This pulley drives an HTD 8M belt, 40 mm wide, from a gearbox shaft, moving it 288 mm a turn with up to 144 N m and 3,142 N of pull, both ways, in dust and splashed coolant. Measured from the pulley's front face, the belt's middle lies at 24.5 mm and a fixed plate stands at 51 mm; inside sits a slit bush, 32 mm in diameter up to 20 mm and then falling 1:10 on diameter to its end at 46 mm, which four M8 screws on a 45 mm circle, spaced 90 degrees apart, draw in from the front, reaching 17 mm deep. Two guide rings, 1.5 mm thick with 73.7 mm holes, must be held 44 mm apart beside the belt; 2,000 pulleys are needed a year.

288 mm at 8 mm pitch makes 36 teeth, 90.3 mm over the tips. The body is 49 mm long, which leaves 2 mm to the plate.

C45 is turned and the grooves are milled. The steel takes the M8 threads and is soft enough to stake. At each end a 73.5 mm shoulder, 2.5 mm long, carries a guide ring. The 1 mm that stands past the ring is spread to 75 mm and holds it, so no screws are needed.

The bore is 32.6 mm wide for the first 14 mm and then tapers 1:10. The bush therefore touches only along its cone, where the screws' pull becomes grip. The taper runs on to the rear face, so the bush can draw in further.

The threads are 20 mm deep for screws that reach 17 mm. Between thread and bore 2.2 mm of steel remains. Blackening gives light rust protection.

CAD program (build123d, mm):

```python
"""Pulley."""

import math
from build123d import *

PITCH = {2: 0.4, 2.5: 0.45, 3: 0.5, 4: 0.7, 5: 0.8, 6: 1, 8: 1.25}
PULLEY_X, PULLEY_L, PULLEY_TEETH, PULLEY_D = -61, 49, 36, 90.3
GROOVE_DEPTH = 3.6
GROOVE_R = 2.63
GROOVE_FLANK = 7
GROOVE_EDGE_R = 1
PULLEY_SHOULDER_D, PULLEY_SHOULDER_L, PULLEY_LIP_D = 73.5, 2.5, 75
RIM_T = 1.5
BUSH_X = -69
BUSH_PLAY = 0.6
BUSH_L, BUSH_D, TAPER_L, TAPER = 54, 32, 26, 1 / 10
BUSH_SCREW_PCD = 45
BUSH_SCREW_ANGLES = (45, 135, 225, 315)
PULLEY_TAP_DEPTH = 20


def on_circle(diameter, angles):
    return [(diameter / 2 * math.cos(math.radians(a)), diameter / 2 * math.sin(math.radians(a))) for a in angles]


def contours(outside, bore=None):
    """Both contours with their chamfers worked out, as lists of (diameter, z)."""
    bore = bore or [(0, outside[0][1]), (0, outside[-1][1])]
    loop, done = [*outside, *bore[::-1]], []
    for k, (d, z, *size) in enumerate(loop):
        ends = [(d, z)]
        if size:
            ends = []
            for other in (loop[k - 1], loop[(k + 1) % len(loop)]):
                part = size[0] / math.hypot((other[0] - d) / 2, other[1] - z)
                ends.append((d + (other[0] - d) * part, z + (other[1] - z) * part))
        done.append(ends)
    return sum(done[: len(outside)], []), sum(done[len(outside) :], [])[::-1]


def half_section(outside, bore=None, blends=()):
    """blends: (diameter, z, radius) of the corners that are rounded."""
    outside, bore = contours(outside, bore)
    with BuildSketch(Plane.XZ) as section:
        Polygon(*[(d / 2, z) for d, z in outside + bore[::-1]], align=None)
        for d, z, radius in blends:
            fillet(section.vertices().sort_by_distance((d / 2, z))[0], radius)
    return section.sketch


def drill_depth(size, depth):
    return depth + 3 * PITCH[size]


def blind_hole(d, depth, tap=0, tap_depth=0):
    """A drilled hole from z = 0 down, with the drill's point."""
    thread = [(tap, 0), (tap, -tap_depth), (d, -tap_depth)] if tap else [(d, 0)]
    points = [(0, 0), *thread, (d, -depth), (0, -depth - 0.3 * d)]
    with BuildPart() as hole:
        with BuildSketch(Plane.XZ):
            Polygon(*[(a / 2, z) for a, z in points], align=None)
        revolve(axis=Axis.Z)
    return hole.part


def tapped_hole(size, depth):
    return blind_hole(size - PITCH[size], drill_depth(size, depth), size, depth)


def from_below(z, places):
    return Locations(*[Pos(x, y, z) * Rot(180, 0, 0) for x, y in places])


TAPER_END = BUSH_X + BUSH_L - PULLEY_X  # in the pulley
PULLEY_BORE = [
    (BUSH_D + BUSH_PLAY, 0, 0.5),
    (BUSH_D + BUSH_PLAY, TAPER_END - TAPER_L - BUSH_PLAY / TAPER),
    (BUSH_D - TAPER * (PULLEY_L - TAPER_END + TAPER_L), PULLEY_L, 0.5),
]
PULLEY_LIP_H = PULLEY_SHOULDER_L - RIM_T


def pulley_groove(offset=0):
    """Half of the groove on +x, so far off its wall: the floor, both ends of the flank and the edge's end, then the edge's centre."""
    centre, along = Vector(PULLEY_D / 2 - GROOVE_DEPTH + GROOVE_R, 0), Vector(1, 0).rotate(Axis.Z, GROOVE_FLANK)
    across = along.rotate(Axis.Z, 90)
    foot = centre + across * (GROOVE_R + GROOVE_EDGE_R)
    run = math.sqrt(foot.dot(along) ** 2 + (PULLEY_D / 2 - GROOVE_EDGE_R) ** 2 - foot.length**2) - foot.dot(along)
    edge = foot + along * run
    wall = centre + across * (GROOVE_R - offset)
    return centre - Vector(GROOVE_R - offset, 0), wall, wall + along * run, edge + edge.normalized() * (GROOVE_EDGE_R + offset), edge


def pulley_section():
    floor, foot, head, land, edge = pulley_groove()
    with BuildSketch() as groove:
        with BuildLine():
            RadiusArc(floor, foot, GROOVE_R)
            Line(foot, head)
            RadiusArc(head, land, -GROOVE_EDGE_R)
            Line(land, (PULLEY_D, 0))
            mirror(about=Plane.XZ)
        make_face()
    with BuildSketch() as section:
        Circle(PULLEY_D / 2)
        with PolarLocations(0, PULLEY_TEETH):
            add(groove.sketch, mode=Mode.SUBTRACT)
    return section.sketch


def pulley_body(shoulder):
    """shoulder: the contour of the front end, from the face to the teeth."""
    outside = shoulder + [(d, PULLEY_L - z) for d, z in shoulder[::-1]]
    with BuildPart() as pulley:
        with BuildSketch(Plane.XY.offset(PULLEY_SHOULDER_L)):
            add(pulley_section())
        extrude(amount=PULLEY_L - 2 * PULLEY_SHOULDER_L)
        revolve(half_section(outside), Axis.Z)
        revolve(half_section(contours(outside, PULLEY_BORE)[1]), Axis.Z, mode=Mode.SUBTRACT)
        with from_below(0, on_circle(BUSH_SCREW_PCD, BUSH_SCREW_ANGLES)):
            add(tapped_hole(8, PULLEY_TAP_DEPTH), mode=Mode.SUBTRACT)
    return pulley.part


staked = [(PULLEY_SHOULDER_D, 0), (PULLEY_LIP_D, PULLEY_LIP_H / 2), (PULLEY_LIP_D, PULLEY_LIP_H)]

result = pulley_body([*staked, (PULLEY_SHOULDER_D, PULLEY_LIP_H), (PULLEY_SHOULDER_D, PULLEY_SHOULDER_L)])
```
